- Upright that carries one guide rail of a height-adjustable tier in a therapy machine. Four share the work; 40 are needed a year.
- Datum: its foot, on a table of 40 mm T-slot profile with 8 mm slots.
- Rail: 15 mm wide and 176 long, centred 150 mm up on the inner face, with M4 screws at 90, 150 and 210 mm.
- End stops on the same face: 34 wide and 16 high, centred 53.5 and 246.5 mm up, each with one M6 screw.
- Angle brackets with 38 mm legs stand at the foot, on the inner and outer faces. Their M6 screws sit 20 mm up.
- Load: up to 120 N·m through the guide block when a patient leans on the arm.
- Indoors and dry.

Every neighbour on the inner face sits on one vertical line, so a profile with a slot along that line takes them all, and the rail can be shifted until it runs true. I use the table's own 40 × 40 section in 6063-T6. Its slot opens 8.2 mm, so the 15 mm rail still rests on 3.4 mm of lip at each side.

The upper stop ends at 246.5 + 8 = 254.5 mm, and that sets the length at 255. The lower stop begins at 45.5 mm, clear of the 38 mm bracket.

The load of 120 N·m on a section modulus of about 4.9 cm³ is 24 MPa. No hole is drilled: the post is sawn square at both ends, tapped in its core at the foot, and clear anodised.

The brackets alone would leave the foot too weak. The leaning patient tips the post sideways, over an edge 20 mm from the line of the bracket screws, and only friction under those screws would hold it down. At 9 kN of clamping each and a friction of 0.2, both brackets hold 2 × 1.8 kN × 20 mm = 72 N·m, which is 48 short. So the post's 6.8 mm core is tapped M8, 22 mm deep, at the foot. An M8x60 screw comes up through the table's profile and the leg bracket under it, and has 16 mm of thread in the post; at 10 kN it adds 200 N·m, which makes 272 in all.

I ask the table's designer to drill that profile and bracket 9 mm for it, in place of the M6 screw and nut that join them. The M8x45 screw in the end of the table's profile would stand 2 mm in its way, so I also ask for an M8x40 there, which still has 13 mm of thread.

CAD program (FreeCAD, mm):

```python
"""Lower post."""

import FreeCAD as App
import Part
from FreeCAD import Vector

BAR = 40  # profile of the table and of this post
opening, lip, width, depth, floor, core = 8.2, 3.3, 20, 8.2, 12.3, 6.8
LOWER_POST = 255
FOOT_THREAD, FOOT_THREAD_DEPTH = 8, 22  # M8 in the core, for the screw that comes up through the table


def rounded_bar(size, radius, x=0, y=0):
    """A square bar with rounded long edges, centred on x, y."""
    bar = Part.makeBox(size, size, LOWER_POST, Vector(x - size / 2, y - size / 2, 0))
    return bar.makeFillet(radius, [e for e in bar.Edges if e.BoundBox.ZLength > LOWER_POST / 2])


half = BAR / 2
root = width / 2 - (floor - depth)
groove = [(root, floor), (width / 2, depth), (width / 2, lip), (opening / 2, lip), (opening / 2, 0)]
side = [(x, half - down) for x, down in groove]
points = [Vector(x, y, 0) for x, y in side + [(-x, y) for x, y in side[::-1]]]
slot = Part.Face(Part.makePolygon(points + points[:1])).extrude(Vector(0, 0, LOWER_POST))

cuts = [slot.rotated(Vector(0, 0, 0), Vector(0, 0, 1), turn) for turn in (0, 90, 180, 270)]
cuts += [rounded_bar(6, 1, x, y) for x in (-15, 15) for y in (-15, 15)]
cuts.append(Part.makeCylinder(core / 2, LOWER_POST))

post = rounded_bar(BAR, BAR / 20)
for tool in cuts:
    post = post.cut(tool)
post = post.cut(Part.makeCylinder(FOOT_THREAD / 2, FOOT_THREAD_DEPTH))

result = post
Part.show(result)
```
